Design the fixed body of a quarter-turn lock for an outdoor IP65 door. It guides the spindle, ends its turn at 90 degrees and keeps water out. Depths run inward from the door's outer face.

- Door: 0.76 mm sheet, hole 18.3 mm with flats 16.8 mm apart. Outside lies a flat seal, 18 x 26 mm, squeezed to 1 mm; inside, an M18 x 1.5 nut, 4 mm thick.
- Spindle: 13.7 mm collar, 2 to 4.5 mm deep, then a shaft tapering 1 degree a side to 10 mm at 16.8 mm. A stop dog, 50 degrees wide, 6.7 mm in radius and 2.8 mm high, stands on the collar's inner face.
- O-ring on the shaft: 10 x 1.5 mm.
- Wave washer: needs a 0.8 mm gap before the cam, which starts at 16.8 mm.
- Key: 14 mm barrel, reaching 2 mm deep.

The cam pulls with 49 N, 31 mm off the axis. The lock may stand out 15 mm. Small tools are affordable for 4,000 a year.

Thread, bearing, stop track and seal seat all sit in one small body, which suits a zinc die casting. It is chrome plated.

The body is M18 x 1.5 with flats 16.5 mm apart, so the door's hole keeps it from turning with the key. Two slides meet along these flats and form the thread. The last 5 mm is plain, 16.2 mm across, and lets the nut pass. A 26 mm head covers the flat seal and stands 5 mm out from the door.

The key's recess is 14 mm at its floor and opens by 2 degrees a side. Below it, a 140 degree track takes the 50 degree dog and leaves 90 degrees of turn.

The bore tapers with the shaft and keeps 0.12 mm of play, so the cam's 49 x 0.031 = 1.5 N m hardly cocks it. At the inner end, a 12.3 mm seat leaves (12.3 - 10.1)/2 = 1.1 mm for the O-ring, a squeeze of about a quarter. The body ends at 16 mm, which gives the washer its 0.8 mm.

The model, in CadQuery:

```python
"""Lock housing. The thread is parted along the middle of its two flats."""

import math

import cadquery as cq

SEAL_T = 1
LOCK_THREAD = 18
LOCK_FLATS = 16.5
THREAD_L = 11
PLAIN_D = 16.2
LOCK_L = 16
LOCK_HEAD, LOCK_HEAD_H, RECESS_D, RECESS_Z = 26, 4, 14, 4.5
GROOVE_D = 12.3
GROOVE_L = 2.2
BORE_D = 10.22  # tapered like the spindle, with 0.12 of play, so that the cam hardly cocks
LOCK_TURN, DOG_ANGLE, DOG_R, DOG_H = 90, 50, 6.7, 2.8  # stop dog
DRAFT = 0.6


def sector(outer, angle):
    x = outer * math.cos(math.radians(angle / 2))
    y = outer * math.sin(math.radians(angle / 2))
    return (
        cq.Workplane("XY", origin=(0, 0, RECESS_Z))
        .lineTo(x, -y)
        .threePointArc((outer, 0), (x, y))
        .close()
    )


flat_y = LOCK_FLATS / 2
end_y = flat_y - LOCK_HEAD * math.tan(math.radians(DRAFT))
thread = (
    cq.Workplane("XY", origin=(0, 0, -SEAL_T))
    .polyline([
        (0, -flat_y), (LOCK_HEAD, -end_y), (LOCK_HEAD, end_y),
        (0, flat_y), (-LOCK_HEAD, end_y), (-LOCK_HEAD, -end_y),
    ])
    .close()
    .extrude(SEAL_T + THREAD_L)
    .intersect(
        cq.Workplane("XY", origin=(0, 0, -SEAL_T))
        .circle(LOCK_THREAD / 2)
        .extrude(SEAL_T + THREAD_L)
    )
)
plain_end = (  # the plain end passes the nut
    cq.Workplane("XY", origin=(0, 0, THREAD_L))
    .circle(PLAIN_D / 2)
    .extrude(LOCK_L - THREAD_L, taper=1.5)
)
# the head, the recess and the bore are drawn downwards
head = (
    cq.Workplane("YX", origin=(0, 0, -SEAL_T))
    .circle(LOCK_HEAD / 2)
    .extrude(LOCK_HEAD_H, taper=2)
    .faces("<Z")
    .edges()
    .fillet(2.5)
)
recess = (
    cq.Workplane("YX", origin=(0, 0, RECESS_Z))
    .circle(RECESS_D / 2)
    .extrude(RECESS_Z + SEAL_T + LOCK_HEAD_H, taper=-2)
)
bore = (
    cq.Workplane("YX", origin=(0, 0, LOCK_L - GROOVE_L))
    .circle(BORE_D / 2)
    .extrude(LOCK_L, taper=-1)
)
# track of the stop dog
track = sector(DOG_R + 0.2, LOCK_TURN + DOG_ANGLE).extrude(DOG_H + 0.15, taper=2)

housing = (
    thread.union(plain_end)
    .union(head)
    .cut(recess)
    .cut(bore)
    .faces(">Z")
    .workplane()
    .cskHole(GROOVE_D, GROOVE_D + 0.8, 60, depth=GROOVE_L)  # seat and lead-in of the O-ring
    .cut(track)
)

result = housing
```
